Please design the screw that sets a door closer's speed by throttling its oil. Depths are from the housing's end face.

The passage is Ø8 to 8 deep, with a 30 degree lead-in; M6 × 0.5 to 17.5; Ø5.5 to 32.5; then a cone into a Ø4.6 throat that starts at 32.8 and runs to 37.5. Oil enters the Ø5.5 part from the side and leaves through the throat. A 5.5 × 1.5 O-ring seals the Ø8 part.

Normal pressure is about 10 bar, at most 60. The same screw must pass about 1.5 ml/s in one position and 5 ml/s in another, and shut off fully. Speed should change little as the oil thickens in the cold. A householder turns it with a screwdriver; it must keep its setting and stay below the end face in use. Each closer has two, so 200,000 a year.

Fine control in a small bore calls for a needle on a fine thread. I turn it from brass bar, which cuts cleanly and runs well in the housing's thread.

The needle is Ø4.57 in the Ø4.6 throat and 3.5 mm long, and a short cone behind it shuts the throat's edge. The oil passes through one 90 degree V-notch that deepens by 0.3 mm per millimetre toward the tip. One turn lifts the needle 0.5 mm and so deepens the opening by 0.15 mm. About 0.75 mm of lift suits the slow flow and 1.5 mm the fast one; both want a flow test. The notch throttles over a very short length, so viscosity matters less than in a long gap.

The head is Ø7.85 with a Ø5.6 groove, which squeezes the O-ring by 20%. The ring's friction also holds the setting. At 34.3 mm long, the valve lies 2 mm below the face when shut and still 0.5 mm below at 1.5 mm of lift. A 1.5 mm slot takes the screwdriver.

The part in CadQuery (millimetres):

```python
"""Valve, slot upward. The origin is in its slotted face, which lies 2 mm below the housing's end face when shut."""

from math import radians, tan
import cadquery as cq

GLAND_DEPTH = 1.2
POINT = tan(radians(31))  # height of a drill's point over its radius
VALVE_BORE = 8
VALVE_THREAD = 6
VALVE_PITCH = 0.5
CHAMBER = VALVE_THREAD - VALVE_PITCH
CHAMBER_DEPTH = 32.5
THROAT = 4.6
VALVE_SUNK, VALVE_HEAD, VALVE_GROOVE, VALVE_RELIEF, VALVE_THREAD_END = 2, 5.5, 2.4, 1.5, 14.5  # sunk when shut
STEM, NEEDLE_D, NEEDLE_L, SHOULDER_L, NOTCH_SLOPE, SLOT_W, SLOT_DEPTH = 5, THROAT - 0.03, 3.5, 0.4, 0.3, 1.5, 1.4
SEAT_DEPTH = CHAMBER_DEPTH + POINT * (CHAMBER - THROAT) / 2
VALVE_L = SEAT_DEPTH - VALVE_SUNK + SHOULDER_L * (THROAT - NEEDLE_D) / (STEM - NEEDLE_D) + NEEDLE_L


def section(points):
    """Half section of a round piece, from (diameter, height) points."""
    return cq.Workplane("XZ").polyline([(d / 2, z) for d, z in points]).close()


VALVE_HEAD_D, VALVE_NECK, VALVE_GROOVE_W = VALVE_BORE - 0.15, VALVE_THREAD - 0.8, 2
NEEDLE = [(NEEDLE_D - 0.6, -VALVE_L), (NEEDLE_D, 0.5 - VALVE_L), (NEEDLE_D, NEEDLE_L - VALVE_L), (STEM, NEEDLE_L + SHOULDER_L - VALVE_L),
          (STEM, -VALVE_THREAD_END), (VALVE_THREAD, VALVE_PITCH - VALVE_THREAD_END)]
VALVE_SHOULDER = [(VALVE_HEAD_D - 0.6, -VALVE_HEAD), (VALVE_HEAD_D, 0.3 - VALVE_HEAD)]

groove, relief = VALVE_BORE - 2 * GLAND_DEPTH, -VALVE_HEAD - VALVE_RELIEF
valve = section([(0, -VALVE_L), *NEEDLE, (VALVE_THREAD, relief), (VALVE_NECK, relief), (VALVE_NECK, -VALVE_HEAD), *VALVE_SHOULDER,
                 (VALVE_HEAD_D, -VALVE_GROOVE - VALVE_GROOVE_W), (groove, -VALVE_GROOVE - VALVE_GROOVE_W), (groove, -VALVE_GROOVE),
                 (VALVE_HEAD_D, -VALVE_GROOVE), (VALVE_HEAD_D, 0), (0, 0)]).revolve(360, (0, 0, 0), (0, 1, 0))
slot = cq.Workplane("XY").rect(VALVE_BORE, SLOT_W).extrude(-SLOT_DEPTH)

notch_top = NEEDLE_L - VALVE_L
notch_profile = cq.Wire.makePolygon(
    [cq.Vector(NEEDLE_D / 2 + x, y, notch_top) for x, y in [(0, 0), (NEEDLE_D, -NEEDLE_D), (NEEDLE_D, NEEDLE_D)]],
    close=True,
)
notch = cq.Solid.extrudeLinear(notch_profile, [], cq.Vector(-NOTCH_SLOPE, 0, -1) * (2 * NEEDLE_L))

result = valve.cut(slot).cut(cq.Workplane(obj=notch))
```
